Operators push stacks of empty pallets into a magazine with a hand truck. Two uprights at the back stop the stack, while the lowest pallet has to run out beneath them. Design one upright. Heights are from the floor.

- It is carried from behind by two steel cross members, each 50 mm high, centred at 945 and 1890 mm.
- A thin steel sheet covers its rear from 260 to 910 mm.
- The lowest pallet passes underneath with its top at 229 mm.
- The frame ends at 1920 mm.
- Between the stack and the cross members there is 63 mm.
- Worst push: 400 N on each upright, at its lower end.
- Dry hall with truck traffic; 60 a year.

Nothing can hold the lower end, because pallets pass there. The upright therefore hangs 685 mm below its lower support, and stiffness sets the section.

A 50 × 50 mm steel tube with a 2 mm wall fits the 63 mm depth with 13 mm to spare. Under 400 N at the end the bending stress is 400 × 685 / 5660 mm³ = 48 MPa. The end gives 400 × 685² × (945 + 685) / (3 × 210,000 × 141,500) = 3.4 mm, which is harmless for a pallet stop.

It starts at 260 mm, 31 mm above the passing pallet and level with the sheet's lower edge. It ends at 1915 mm, flush with the top of the upper cross member. S235 welds to the cross members and sheet without preparation.

The piece is stock tube with two square saw cuts and no holes.

The model, in CadQuery:

```python
"""Stack back bar."""

import cadquery as cq

TUBE_WALL = 2
MAG_Z = (80, 1920)
BACK_BAR = 50
BACK_BAR_Z = 260


def box_tube(w, h, wall, start, end):
    """EN 10219 hollow section."""
    outer = (
        cq.Workplane("XY", origin=(0, 0, start))
        .rect(w, h)
        .extrude(end - start)
        .edges("|Z")
        .fillet(2 * wall)
    )
    inner = (
        cq.Workplane("XY", origin=(0, 0, start))
        .rect(w - 2 * wall, h - 2 * wall)
        .extrude(end - start)
        .edges("|Z")
        .fillet(wall)
    )
    return outer.cut(inner)


result = box_tube(BACK_BAR, BACK_BAR, TUBE_WALL, BACK_BAR_Z, MAG_Z[1] - 5)
```
